- Seals a plastic cover over the control board of a fire monitor.
- The cover closes on a flat plate. The plate's outline, in mm from its datum: (132, 88), (50, 96), (-35, 122), (-104, 96), (-128, 66), (-128, -42), (-92, -74), (20, -78), (100, -68), (132, -36), with corners rounded to 12 mm.
- The cover's rim is about 3 mm wide and runs along that outline, at most 1.6 mm inside it.
- Four posts, 12 mm across, stop the cover with its rim 2 mm above the plate. They stand at (112, 70), (-104, 62), (-106, -30) and (108, -28).
- Must resist water jets, not immersion, and survive repeated opening.
- Outdoors, sun and cold. 60 a year.

The posts fix the closed gap at 2 mm, so the gasket's free thickness decides the squeeze. I choose 3 mm closed-cell EPDM foam, pressed by a third. It is soft enough for a thin plastic rim to seal without bowing between its screws. The closed cells do not soak up water, and EPDM stands sun and cold.

The outer edge follows the plate, which makes the gasket easy to place by eye. The band is 7 mm wide. The rim reaches at most about 4.6 mm in from the edge, so more than 2 mm is left for a gasket stuck on slightly askew. The band also stays clear of all four posts, which must land on bare metal or the squeeze would be lost.

The gasket is one closed loop cut from sheet, with no joint to leak and no screw holes, since the screws lie inside the seal. It is glued to the plate, so it stays in place when the cover comes off.

The model, in CadQuery:

```python
"""Cover gasket."""

import cadquery as cq

FOAM_T = 3
COVER_BACK = [(132, 88), (50, 96), (-35, 122), (-104, 96), (-128, 66), (-128, -42), (-92, -74), (20, -78), (100, -68), (132, -36)]


gasket = (
    cq.Workplane("XY")
    .polyline(COVER_BACK)
    .close()
    .extrude(FOAM_T)
    .edges("|Z")
    .fillet(12)
)
gasket = (
    gasket.faces(">Z")
    .wires()
    .toPending()
    .offset2D(-7)
    .cutBlind(-FOAM_T)
)

result = gasket
```
